Needed: 300 lids a year to close the signal channels of an eight-way coaxial switch, ground its open contacts and guide their pushers. The lid lies on a flat 46 mm deck, with eight ways at 45° steps from 0°: each has a 1.94 mm pusher sliding 0.5 mm at radius 10.5, and four loose 1 mm pins standing 1.3 above the deck, 5.5 and 15.5 out along the way and 1.1 either side of its centreline. The deck has M2 threads for the lid at radius 17.5 (eight, from 22.5°); four M2 screws at radius 8.5 (from 22.5°, every 90°) and two 2 mm dowels at radius 8.5 (67.5° and 247.5°) pass on up into a carrier that lies on top, and levers swing down to the lid's upper face over its own screws.

The underside is the channels' fourth wall, so it has to be flat, conductive and tight on the deck. It is milled from 6061-T6, one side at a time, and nickel plated.

A thickness of 2 mm gives the pushers a useful length of guide and takes the pins' recesses, 1.2 wide and 1.4 deep, with 0.6 left above. The pins stand 1.3 high, so they are trapped but not pressed.

Levers come down over the lid's own screws, so those are countersunk to 4.6 at 90° and an M2 head sits just below the face. Eight screws, one between each pair of ways, keep the ground contact close to every channel.

The pusher holes are 2.0, for 0.06 of play, with a 0.4 lead-in underneath because the lid is lowered over eight pushers at once. The dowel holes are 2.03 and fix the lid's place on the deck.

CAD program (CadQuery, mm):

```python
"""Cavity lid."""

from math import cos, radians, sin
import cadquery as cq

EDGE_BREAK = 0.2
CLEARANCE = {2: 2.2, 3: 3.4}  # ISO 273
WAYS = 8
STEP = 360 / WAYS
DECK_D = 46
REED_W = 1
PUSHER_R = 10.5
GUIDE_D = 1
GUIDE_RECESS_D, GUIDE_RECESS_L = 1.2, 1.4  # in the lid, which keeps the pins captive
GUIDE_SPAN, GUIDE_PLAY = 10, 0.1
LID_T = 2
LID_SCREW_R = 17.5
LID_M = 2
SINK_D = 4.6
INNER_R = 8.5
DOWEL_FREE = 2.03
PUSHER_HOLE = 2
PUSHER_LEAD_IN = 0.4


def polar(radius, angle):
    return radius * cos(radians(angle)), radius * sin(radians(angle))


def spot(way, x=0, y=0):
    """Where a point of that place lies, seen along the switch's axis."""
    c, s = polar(1, way)
    return x * c - y * s, x * s + y * c


WAY_PLACES = [90 + STEP * k for k in range(WAYS)]
PUSHERS = [spot(way, PUSHER_R) for way in WAY_PLACES]
GUIDE_Y = (REED_W + GUIDE_D) / 2 + GUIDE_PLAY
GUIDES = [spot(way, PUSHER_R + x * GUIDE_SPAN / 2, y * GUIDE_Y) for way in WAY_PLACES for x, y in ((-1, -1), (1, -1), (1, 1), (-1, 1))]
LID_SCREWS = [polar(LID_SCREW_R, STEP * (k + 0.5)) for k in range(WAYS)]
CARRIER_SCREWS = [polar(INNER_R, STEP / 2 + 90 * k) for k in range(4)]
DOWELS = [polar(INNER_R, 1.5 * STEP + 180 * k) for k in range(2)]


lid = cq.Workplane("XY").circle(DECK_D / 2).extrude(LID_T)
lid = lid.faces(">Z").edges().chamfer(EDGE_BREAK)

# the newest holes are the narrowest at the underside, where their lead-in goes
for points, d, size in ((PUSHERS, PUSHER_HOLE, PUSHER_LEAD_IN), (DOWELS, DOWEL_FREE, EDGE_BREAK)):
    lid = lid.faces(">Z").workplane(origin=(0, 0, LID_T)).pushPoints(points).hole(d)
    lid = lid.faces("<Z").edges(cq.selectors.RadiusNthSelector(0)).chamfer(size)

lid = (
    lid.faces(">Z").workplane(origin=(0, 0, LID_T))
    .pushPoints(LID_SCREWS).cskHole(CLEARANCE[LID_M], SINK_D, 90)
    .faces(">Z").workplane(origin=(0, 0, LID_T))
    .pushPoints(CARRIER_SCREWS).hole(CLEARANCE[LID_M])
)

guide_recesses = cq.Workplane("XY").pushPoints(GUIDES).circle(GUIDE_RECESS_D / 2).extrude(GUIDE_RECESS_L)
result = lid.cut(guide_recesses)
```
